At the front of our blower a 6206 bearing fixes the shaft lengthwise, and with it the impellers' running gaps. This cap must hold the bearing's outer ring still and cover the turning shaft end.

The front cover has a flat seat, 96.4 mm across, round the 62 mm bearing bore. Take that seat as zero. The bearing's face lies 3 mm below it. The end screw and its washer turn inside the cap: they are 38 mm across at most and stand 12.4 mm above the seat. Four M6 screws on an 82 mm circle go into the cover.

A spring pushes the shaft forward with 180 N. Some users stand the blower on its front end, which adds up to 200 N of rotor weight. The cap then sits in a 110 mm hole in their plate.

The cover can reach 110 °C. Quantity: 3,000 a year.

The cap has to press on the bearing, not on the cover. Its spigot is therefore 3.25 mm long where the bearing lies 3 mm deep, and the flange stands 0.25 mm off its seat. If the flange landed first, the outer ring could move and the impeller gaps with it.

The forward load is at most 180 + 200 = 380 N, or 95 N a screw, so tightening is the larger load. The flange is 6 mm thick, and low ribs in three groups stiffen it round the dome.

The dome is 60 mm across with a 3.5 mm roof, and clears the end screw by about 4 mm. The flange is 96 mm across, which leaves 7 mm all round in the user's 110 mm hole.

It is die cast in A380 and painted. Only the spigot, the flange's underside and the holes are machined; the spigot is 61.94 mm across, to slide into the bearing bore.

The part in OpenSCAD (millimetres):

```openscad
// Bearing cap. z = 0 is the flange's underside, which stands CAP_NIP above the cover's seat.
// CAP_SEAT and BEARING_Z are heights above the middle of the front impeller.

$fn = 180;

DRAFT = 1.5;
STOCK = 0.6;
CLEAR = 6.6;
PLAY = 0.03;
BOLTS = 7;
STEP = 360 / BOLTS;
STRIPPER2 = 270 - STEP;
BEARING_R = 31;
BEARING_W = 16;
BEARING_Z = 26;
PAD_ANGLE = STRIPPER2 - 180;
PAD_ANGLES = [for (k = [0:2]) PAD_ANGLE + 120 * k];
RIB_PITCH = 23;
CAP_SEAT = 45;
CAP_R = 48;
CAP_T = 6;
CAP_SCREW_R = 41;
DOME_R = 30;
DOME_H = 20;
CAP_NIP = 0.25;  // the cap stands so far off the cover, so that its screws (4 N m) clamp the bearing's outer ring
CAP_SPIGOT = CAP_SEAT + CAP_NIP - BEARING_Z - BEARING_W;
eps = 0.3;

function unit(v) = v / norm(v);
function xy(p) = [p[0], p[1]];

// The arc of radius r that rounds the corner p between its neighbours a and b.
function rounded(a, p, b, r, steps = 12) =
    let (u = unit(a - p),
         v = unit(b - p),
         half = acos(u * v) / 2,
         centre = p + unit(u + v) * r / sin(half),
         start = p + u * r / tan(half) - centre,
         from = atan2(start[1], start[0]),
         sweep = sign(cross(v, u)) * (180 - 2 * half))
    [for (i = [0:steps]) let (t = from + sweep * i / steps) centre + r * [cos(t), sin(t)]];

// A face through (x, y) corners; a third number rounds that corner.
module outline(points) {
    n = len(points);
    polygon([for (i = [0:n - 1])
        let (p = points[i])
        each len(p) > 2
            ? rounded(xy(points[(i + n - 1) % n]), xy(p), xy(points[(i + 1) % n]), p[2])
            : [p]]);
}

module turned(points) {
    rotate_extrude() outline(points);
}

// A rib from z = root to z = tip that narrows on the way.
module rib(length, thick, root, tip) {
    narrowing = 2 * (tip - root) * tan(DRAFT);
    translate([0, 0, root])
        linear_extrude(height = tip - root, scale = [1 - narrowing / length, 1 - narrowing / thick])
            square([length, thick], center = true);
}

module rib_rows(count, start, end, thick, root, tip) {
    for (a = PAD_ANGLES, i = [0:count - 1])
        rotate([0, 0, a])
            translate([(start + end) / 2, (i - (count - 1) / 2) * RIB_PITCH, 0])
                rib(end - start, thick, root, tip);
}

module at_cap_screws() {
    for (k = [0:3])
        rotate([0, 0, PAD_ANGLE + 90 * k])
            translate([CAP_SCREW_R, 0, 0])
                children();
}

module ribs() {
    difference() {
        intersection() {
            rib_rows(4, 23, 50, 2.8, CAP_T - 1, 14);
            turned([[DOME_R - 1, 0], [CAP_R - 0.3, 0], [CAP_R - 0.7, 10], [DOME_R - 1, 13]]);
        }
        at_cap_screws()
            cylinder(r1 = 6.5, r2 = 6.5 + 15 * tan(DRAFT), h = 15);
    }
}

module bearing_cap_casting() {
    turned([[0, DOME_H], [DOME_R, DOME_H, 2], [DOME_R + 0.5, CAP_T, 1], [CAP_R - 0.2, CAP_T, 1],
            [CAP_R, -STOCK], [BEARING_R + 0.7, -STOCK], [BEARING_R + 0.5, -CAP_SPIGOT - STOCK],
            [27, -CAP_SPIGOT - STOCK], [26.3, DOME_H - 3.5, 1.5], [0, DOME_H - 3.5]]);
    ribs();
}

difference() {
    bearing_cap_casting();

    // joint face and spigot
    turned([[0, -5], [50, -5], [50, 0], [BEARING_R - PLAY, 0], [BEARING_R - PLAY, -CAP_SPIGOT], [0, -CAP_SPIGOT]]);

    // cap screws
    at_cap_screws()
        translate([0, 0, -1])
            cylinder(d = CLEAR, h = CAP_T + 1 + eps);
}
```
